A stepper motor of 0.68 kg and 1.2 N m has to be held in line with a ball screw, whose axis runs 50 mm above the underside of a 40 x 20 mm aluminium profile. The profile's end face offers M4 threads 10 mm either side of centre and 10 mm up, and two 3 mm pins standing out 4 mm, 16.5 mm either side and 16.5 mm up; the motor has a 57 mm square flange 5 mm thick with 5 mm holes on a 47.14 mm square, a 38.1 x 1.6 mm pilot and a shaft 21 mm long. The coupling hub starts 6 mm beyond the profile's end face and must grip at least 6 mm of shaft; the profile's underside rests on a table, and 1,200 are needed a year.

The part has to put the motor's pilot on the screw's axis, so pilot seat and pin holes matter most. A flat plate milled from 6061-T6 does this without tooling.

The shaft leaves at most 21 - 6 - 6 = 9 mm for the plate. At 8 mm the hub grips 7 mm of shaft, and M4 x 12 screws through the motor's flange find 7 mm of thread.

The seat is 38.15 mm wide and 2.5 mm deep, so the flange bears and not the pilot's end. A 20 mm hole behind it passes the shaft. The holes for the pins are 3.02 mm, a slip fit, 4.5 mm deep from the profile's side.

The two screws into the profile sit in counterbores 5 mm deep below the motor, where a key reaches them with the motor in place. The plate is 57 mm wide like the flange, and its lower edge stops 0.5 mm above the table so that only the profile bears.

The part in OpenSCAD (millimetres):

```openscad
// Motor plate.

$fn = 96;

AXIS_Z = 50;  // height of the screw
PLATE_T = 8;
LEAD_IN = 0.5;
M4 = 4;
M4_CLEAR = 4.5;
M4_SINK = 8;
SINK_DEPTH = 5;
DOWEL_SLIP = 3.02;
DOWEL_DEPTH = 4.5;
DOWEL_PILOT = 2.8;
PILOT_DEPTH = 5;
DOWEL_LEAD = 0.3;
PROFILE_W = 40;
PROFILE_H = 20;
SLOT_X = 10;
PORTS = [for (x = [-SLOT_X, SLOT_X]) [x, PROFILE_H / 2]];
DOWEL_EDGE = 3.5;
END_DOWELS = [for (s = [-1, 1]) [s * (PROFILE_W / 2 - DOWEL_EDGE), PROFILE_H - DOWEL_EDGE]];
MOTOR_PLATE_W = 57;
MOTOR_PLATE_H = 79;
PLATE_R = 2;
PLATE_LIFT = 0.5;  // only the profile bears on the table
PILOT_SEAT_D = 38.15;  // NEMA 23 pilot
PILOT_SEAT_DEPTH = 2.5;
SHAFT_WAY = 20;
eps = 0.01;

function grid(across, along, x = 0, y = 0) =
    [for (p = [[-1, -1], [1, -1], [1, 1], [-1, 1]]) [x + p[0] * across / 2, y + p[1] * along / 2]];

MOTOR_PITCH = 47.14;
MOTOR_HOLES = grid(MOTOR_PITCH, MOTOR_PITCH, y = AXIS_Z);

// The plane across the screw at y, counted from the motor's flange toward the profile:
// its x runs sideways from the screw's axis, its y up from the profile's underside; it faces the motor.
module across(y) {
    translate([0, y, 0]) rotate([90, 0, 0]) children();
}

// The same plane seen from the profile's side, with its x reversed.
module beyond(y) {
    translate([0, y, 0]) rotate([90, 0, 180]) children();
}

module on(points) {
    for (p = points) translate(p) children();
}

// Holes go down from z = 0.
module hole(d, depth) {
    translate([0, 0, -depth]) cylinder(h = depth + eps, d = d);
}

module lead_in(d, c) {
    translate([0, 0, -c - eps])
        cylinder(h = c + 2 * eps, r1 = d / 2 - eps, r2 = d / 2 + c + eps);
}

module counterbore(d, sink_d, sink_depth) {
    hole(d, PLATE_T + eps);
    hole(sink_d, sink_depth);
}

module dowel_hole(d) {
    hole(d, DOWEL_DEPTH);
    hole(DOWEL_PILOT, PILOT_DEPTH);
    lead_in(d, DOWEL_LEAD);
}

module plate_outline() {
    translate([-MOTOR_PLATE_W / 2 + PLATE_R, PLATE_LIFT + PLATE_R])
        offset(r = PLATE_R)
            square([MOTOR_PLATE_W - 2 * PLATE_R, MOTOR_PLATE_H - PLATE_LIFT - 2 * PLATE_R]);
}

difference() {
    across(PLATE_T) linear_extrude(PLATE_T) plate_outline();
    across(0) {
        on([[0, AXIS_Z]]) {
            counterbore(SHAFT_WAY, PILOT_SEAT_D, PILOT_SEAT_DEPTH);
            lead_in(PILOT_SEAT_D, LEAD_IN);
        }
        on(MOTOR_HOLES) hole(M4, PLATE_T + eps);  // NEMA 23
        on(PORTS) counterbore(M4_CLEAR, M4_SINK, SINK_DEPTH);
    }
    beyond(PLATE_T) on(END_DOWELS) dowel_hole(DOWEL_SLIP);
}
```
